Where a 10 mm cable hose leaves a robot's upper arm, something must aim it so that it folds into a loop below the elbow and doesn't chafe on the wall. The arm's wall is 1.2 mm aluminium with a round-ended slot, 26 x 14 mm, whose long axis dips 50 degrees below the arm's line. The hose has to leave along that axis, at 40 degrees to the wall. Behind the slot a motor lies 9.6 mm from the wall's outer face. The hose flexes with every elbow movement, outdoors in rain and dust, but pulls only lightly. Each robot has two such places, which makes 40 a year.

The slanting hole decides the process: a 10.2 mm bore at 40 degrees to the face is awkward to drill in so small a piece and costs nothing to print. I print it solid in ASA, lying on its flange, and paint it.

The plug is 25.7 x 13.7 mm, which leaves 0.15 mm a side in the slot for bonding. It reaches 4 mm in from the wall's outer face, well short of the motor. A flange 1 mm thick and 28 x 16 mm laps the slot's edge by 1 mm all round, stops the plug and hides the glue.

Through 5 mm of total thickness the slanted bore takes up 10.2/cos 50° + 5 × tan 50° = 21.8 mm of the length. That leaves nearly 2 mm at each end and 1.75 mm at the sides. The slot's long axis points where the hose goes, so one straight bore sets both its dip and its angle to the wall.

The part in CadQuery (millimetres):

```python
"""Hose guide. It aims the hose down and away from the arm, so that this folds into a loop under the elbow."""

import cadquery as cq

HOSE_SLOT = (26, 14)
HOSE_D = 10
HOSE_GUIDE_L = 4
HOSE_LEAN = 40
HOSE_EXIT = cq.Plane(
    cq.Location((0, 0, (1 - HOSE_GUIDE_L) / 2), (0, 90 - HOSE_LEAN, 0))
)  # in the port, along the hose

length, width = HOSE_SLOT
guide = cq.Workplane("XY")
for grow, height in ((2, 1), (-0.3, -HOSE_GUIDE_L)):
    guide = guide.union(
        cq.Workplane("XY").slot2D(length + grow, width + grow).extrude(height)
    )
hose = cq.Workplane(HOSE_EXIT).circle(HOSE_D / 2 + 0.1).extrude(length, both=True)

result = guide.cut(hose)
```
